Design the plate that stands between a servo motor's rear bracket and its encoder cover. Datum: the bracket's seat for the plate, rearward positive.

- Bracket: recess 110 mm across and 5 deep, three M4 threads at radius 44, first at 0 degrees.
- Cover: 110 mm bore 6.5 deep, rim face at 15.5, three M4 screws at radius 59, first at 30 degrees, reaching 8 mm past that face.
- Encoder: two M3 screws at radius 32, at 30 and 210 degrees, on faces at 6.5. Its turning hub is 14 mm across; the shaft is 17.
- A connector clip: one M3 screw at radius 35.5, at 293.5 degrees, also at 6.5.
- A grommet with a 13 mm head stands at radius 42, at 180 degrees.

Both joints take 1.5 mm O-rings. The encoder weighs 0.12 kg, so loads are small; expect 80 °C. We build 6,000 a year, and the outside diameter must stay within the motor's width of 132 mm.

Light load, many pads and a yearly 6,000 point to die-cast A380, machined at its seats, seals and holes.

A 4 mm web lies on the bracket's seat. The rim starts at 5.5, half a millimetre clear of the bracket's edge, so the web alone sets the position. One spigot enters the bracket and another the cover, each 0.06 mm under 110 mm with its own O-ring groove.

The rim is 130 mm across and 10 mm thick. Solid, it would be far thicker than the web, so a channel 5.7 mm wide is cored into it from behind. Three bosses in the channel take the cover's threads.

Raised pads carry the plate's screw heads, the encoder and the clip; those for the encoder and clip are faced to 6.5. The 30 mm centre hole clears the encoder's hub, and a 14 mm hole clears the grommet's head.

The model, in FreeCAD:

```python
"""Encoder plate.

z rises rearward from the rim's front face, which lies 5.5 behind the bracket's seat: add 5.5 to a z here for the brief's height.
Only HOUSING_Z, BRACKET_Z and PLATE_Z count from the motor's mounting face instead.
"""

import math
import FreeCAD as App
import Part
from FreeCAD import Vector

FRAME = 130
HALF = FRAME / 2
HOUSING_Z, HOUSING_L = 14, 184
BRACKET_Z = HOUSING_Z + HOUSING_L
PLATE_Z, PLATE_T = 212, 10
LEAD_IN = 0.5
SKIM = 0.5
CLEAR = {3: 3.4, 4: 4.5, 5: 5.5}  # ISO 273 clearance holes
SPIGOT_PLAY = 0.06  # on the diameter, off each spigot of the encoder plate
GROOVE_W = 2.15
GROOVE_DEPTH = 1.15
REAR_PILOT_D = 110  # centres the encoder plate and the cover
BRACKET_SEAT = 8.5
PLATE_SCREW_R = 44
GROMMET_X = -42
PLATE_WEB_Z, PLATE_WEB_T = BRACKET_Z + BRACKET_SEAT - PLATE_Z, 4
PLATE_PAD_Z, PLATE_PAD_D, PLATE_CHANNEL = 1, 9, (56.3, 62, 3)  # the cored channel in the rim: radii and floor
PLATE_SPIGOT, PLATE_BORE, PLATE_HOLE_D, GROMMET_WAY_D = 6, 103, 30, 14
PLATE_GROOVES = (-4.15, 12)
COVER_SCREW_R, COVER_SCREW_ANGLE = 59, 30
MOUNT_R = 32
MOUNT_ANGLE = 30
CLIP_ANGLE = 300
CLIP_SCREW = (35.3, -4)


def polar(r, angle):
    return Vector(r * math.cos(math.radians(angle)), r * math.sin(math.radians(angle)), 0)


def three_around(r, start=0):
    """Three places evenly spaced on a circle of radius r."""
    return [polar(r, start + angle) for angle in (0, 120, 240)]


def section(points):
    """Half a turned section from (r, z) points."""
    corners = [Vector(r, 0, z) for r, z in points]
    return Part.Face(Part.makePolygon(corners + corners[:1]))


def turned(points):
    """The solid that the section through the (r, z) points sweeps about the z axis."""
    return section(points).revolve(Vector(0, 0, 0), Vector(0, 0, 1), 360)


def o_ring_groove(d, z):
    """The four corners of an O-ring groove that starts at z in a spigot of diameter d, in the order of rising z."""
    r, floor = (d - SPIGOT_PLAY) / 2, d / 2 - GROOVE_DEPTH
    return [(r, z), (floor, z), (floor, z + GROOVE_W), (r, z + GROOVE_W)]


def by_clip(radial, tangential):
    """A place given outward along CLIP_ANGLE and square to it."""
    return App.Rotation(Vector(0, 0, 1), CLIP_ANGLE).multVec(Vector(radial, tangential, 0))


def small_pads():
    """Where the encoder and the connector clip are screwed down."""
    return [polar(MOUNT_R, MOUNT_ANGLE), polar(MOUNT_R, MOUNT_ANGLE + 180), by_clip(*CLIP_SCREW)]


def through_hole(place, radius):
    """A drill that passes right through the plate."""
    return Part.makeCylinder(radius, 40, place + Vector(0, 0, -15))


def plate_casting():
    """The encoder plate as die-cast. It parts on the stock of the rim's front face."""
    spigot, web, end, face = REAR_PILOT_D / 2 + SKIM, PLATE_WEB_Z + PLATE_WEB_T, PLATE_T + PLATE_SPIGOT + SKIM, PLATE_T + SKIM
    hole, (inner, outer, floor) = PLATE_HOLE_D / 2 - SKIM, PLATE_CHANNEL
    hollows = [(outer - 0.5, floor), (inner + 0.5, floor), (PLATE_BORE / 2 - 0.7, web)]
    casting = turned([(hole, PLATE_WEB_Z - SKIM), (spigot - 0.2, PLATE_WEB_Z - SKIM), (spigot, -SKIM),
                      (HALF + SKIM + 0.3, -SKIM), (HALF + SKIM, face), (outer, face), *hollows[:2],
                      (inner, face), (spigot, face), (spigot - 0.2, end), (PLATE_BORE / 2, end), hollows[2], (hole - 0.3, web)])
    corners = [e for e in casting.Edges if isinstance(e.Curve, Part.Circle)
               and any(abs(e.Curve.Radius - r) + abs(e.Curve.Center.z - z) < 1e-5 for r, z in hollows)]
    casting = casting.makeFillet(1, corners)
    # Bosses in the channel for the cover screws, and pads on the web for the plate screws, the encoder and the clip
    pads = [Part.makeCone(PLATE_PAD_D / 2, PLATE_PAD_D / 2 - 0.4, face - floor + 1, p + Vector(0, 0, floor - 1))
            for p in three_around(COVER_SCREW_R, COVER_SCREW_ANGLE)]
    pads += [Part.makeCone(PLATE_PAD_D / 2 + 0.3, PLATE_PAD_D / 2, PLATE_PAD_Z - web, p + Vector(0, 0, web))
             for p in three_around(PLATE_SCREW_R)]
    pads += [Part.makeCone(PLATE_PAD_D / 2 + 0.3, PLATE_PAD_D / 2, PLATE_PAD_Z + SKIM - web, p + Vector(0, 0, web))
             for p in small_pads()]
    return casting.multiFuse(pads).removeSplitter()


spigot, end = (REAR_PILOT_D - SPIGOT_PLAY) / 2, PLATE_T + PLATE_SPIGOT
# Turned: both spigots, the rim and the shaft hole
plate = plate_casting().common(turned(
    [(PLATE_HOLE_D / 2, PLATE_WEB_Z), (spigot - LEAD_IN, PLATE_WEB_Z), (spigot, PLATE_WEB_Z + LEAD_IN),
     *o_ring_groove(REAR_PILOT_D, PLATE_GROOVES[0]), (spigot, 0),
     (HALF - LEAD_IN, 0), (HALF, LEAD_IN), (HALF, PLATE_T - LEAD_IN), (HALF - LEAD_IN, PLATE_T),
     (spigot, PLATE_T), *o_ring_groove(REAR_PILOT_D, PLATE_GROOVES[1]), (spigot, end - 1), (spigot - LEAD_IN, end),
     (PLATE_HOLE_D / 2, end)]))

cuts = [through_hole(p, CLEAR[4] / 2) for p in three_around(PLATE_SCREW_R)]
for p in small_pads():
    cuts.append(Part.makeCylinder(PLATE_PAD_D / 2 + 0.5, 2 * SKIM, p + Vector(0, 0, PLATE_PAD_Z)))
    cuts.append(through_hole(p, 3 / 2))
cuts += [through_hole(p, 4 / 2) for p in three_around(COVER_SCREW_R, COVER_SCREW_ANGLE)]
cuts.append(through_hole(Vector(GROMMET_X, 0, 0), GROMMET_WAY_D / 2))
for tool in cuts:
    plate = plate.cut(tool)

result = plate.removeSplitter()
Part.show(result)
```
